Two angular contact bearings take the thrust of a ball screw and sit in a bored housing. They must be held in so that their outer rings cannot move. Datum: the housing's open face and the screw's axis.

- Outer rings 28 mm in diameter, 2 mm below the face.
- The inner rings, a 17 mm collar and a 22 mm locknut turn with the screw. The locknut begins 3 mm in front of the face.
- The housing has four M4 threads on a 38 mm circle, at 45° to its sides.
- A carriage passes over the housing through a tunnel: 18.5 mm from the axis at the sides and top.
- Thrust towards this part: 2,150 N at peak.
- Indoors, greased surroundings.
- Two per machine, so 1,000 a year.

To clamp the rings, the part must touch them before it touches the housing. The rings lie 2 mm deep, so the spigot is 2.3 mm long and a 0.3 mm gap stays under the flange. The four screws then press on the bearings alone.

That gap leaves the flange unsupported at its screws, and their preload bends it. Peak thrust adds 2,150 / 4 = 540 N per screw. I therefore make it of C45 steel, 4 mm thick, not aluminium.

Even so, the screws must not be tightened to the usual 3 N m. Each would pull with about 4 kN, 5.4 mm outside the spigot's edge, and twist the ring with 16,000 × 5.4 / 2π = 13,750 N mm. Its section at the flats, spigot included, has 21.5 mm³, so the stress would be 640 N/mm², and C45 yields at about 340. Tighten them to 1 N m, with thread locker: that gives 1.25 kN each, 5 kN in all against 2.15 kN of thrust. With the whole thrust added, the stress is 290 N/mm².

The 23 mm bore clears the turning locknut by 0.5 mm all round, and the 27.9 mm spigot presses only on the outer ring. A full disc round the 38 mm bolt circle would strike the passing carriage. I cut a 46 mm disc down to a 35 mm square, which keeps metal at the screws and 1 mm of air at the flats. Spigot, bore and outline are milled in one set-up, and the part is blackened.

The part in CadQuery (millimetres):

```python
"""Bearing retainer. z = 0 is the flange's inner face, 0.3 mm in front of the housing's face; +z runs along the screw's axis into the housing."""

import math
import cadquery as cq

SMALL_EDGE = 0.3
FIT = 0.1  # play of the pilots that only guide a piece to its place
FIXED_OD = 28
HOUSING_W = 35
HOUSING_LIP_D = 23
RETAINER_T, RETAINER_D, BEARING_SINK, RETAINER_GAP = 4, 46, 2, 0.3  # the gap under the flange lets the spigot clamp the outer rings
BOLT_CIRCLE = 38  # of the four M4 screws
RETAINER_SPIGOT = BEARING_SINK + RETAINER_GAP
CLEARANCE = {3: 3.4, 4: 4.5, 5: 5.5, 6: 6.6}


def retainer_outline():
    return (
        cq.Workplane("XY")
        .circle(RETAINER_D / 2)
        .extrude(-RETAINER_T)
        .intersect(cq.Workplane("XY").rect(HOUSING_W, HOUSING_W).extrude(-RETAINER_T))
    )


spacing = BOLT_CIRCLE * math.cos(math.radians(45))

part = (
    retainer_outline()
    .faces(">Z")
    .workplane(origin=(0, 0, 0))
    .circle((FIXED_OD - FIT) / 2)
    .extrude(RETAINER_SPIGOT)
    .faces(">Z")
    .edges()
    .chamfer(SMALL_EDGE)
    .faces(">Z")
    .workplane(origin=(0, 0, 0))
    .hole(HOUSING_LIP_D)
    .faces("<Z")
    .workplane(origin=(0, 0, 0))
    .rarray(spacing, spacing, 2, 2)
    .hole(CLEARANCE[4])
)

result = part
```
